Each of the four feet of a small roaming cat toy hides a free-running roller on a fixed steel pin, 2 mm thick and 16 long, whose axis lies 7.5 mm above the floor at the rear feet and 8.3 at the front, where the roller must hang clear. The foot leaves 9.8 mm between its cheeks and is round inside, with a radius of 8.4 mm at the height of the rear pin. A cat stepping on the toy can put about 50 N on one roller, hair and dust lie about, nobody will oil it, and 400,000 are needed a year.

Running dry on steel for the toy's life suggests acetal, and the number suggests moulding. The rear pins set the diameter at 15 mm; the same roller then hangs 0.8 mm clear at the front.

A plain cylinder 9 mm wide would not turn in the round foot: its corners would reach √(4.5² + 7.5²) = 8.7 mm, against 8.4. So the tread is crowned by 1.2 mm to a radius of 6.3 at the ends, where the corners reach 7.7. The width leaves 0.4 mm at each cheek.

The 2.2 mm bore runs the full width, with a 0.3 mm lead-in at one end. Under 50 N it sees 50/(2 × 8.7) = 3 MPa. Both sides are cored down to a 1.8 mm web, which saves material and limits sink marks in the tread.

The part in CadQuery (millimetres):

```python
"""Roller, drawn with its axis upright and z = 0 at the middle of its width; in the foot the axis lies level."""

import cadquery as cq

ROLLER_D, ROLLER_W, ROLLER_CROWN = 15, 9, 1.2
ROLLER_WEB, ROLLER_WEB_R = 1.8, (2.6, 4.7)
LEAD = 0.3  # lead-in of the bore
GEAR_BORE = 2.2

half, r = ROLLER_W / 2, ROLLER_D / 2
roller = (
    cq.Workplane("XZ")
    .moveTo(0, -half)
    .lineTo(r - ROLLER_CROWN, -half)
    .threePointArc((r, 0), (r - ROLLER_CROWN, half))
    .lineTo(0, half)
    .close()
    .revolve(360, (0, 0, 0), (0, 1, 0))
)

for side in (-1, 1):  # cored from both sides
    core = (
        cq.Workplane("XZ")
        .polyline([(2.3, side * half), (5, side * half), *[(x, side * ROLLER_WEB / 2) for x in ROLLER_WEB_R[::-1]]])
        .close()
        .revolve(360, (0, 0, 0), (0, 1, 0))
    )
    roller = roller.cut(core)

roller = roller.faces(">Z").workplane(origin=(0, 0, 0)).cskHole(GEAR_BORE, GEAR_BORE + 2 * LEAD, 90)

result = roller
```
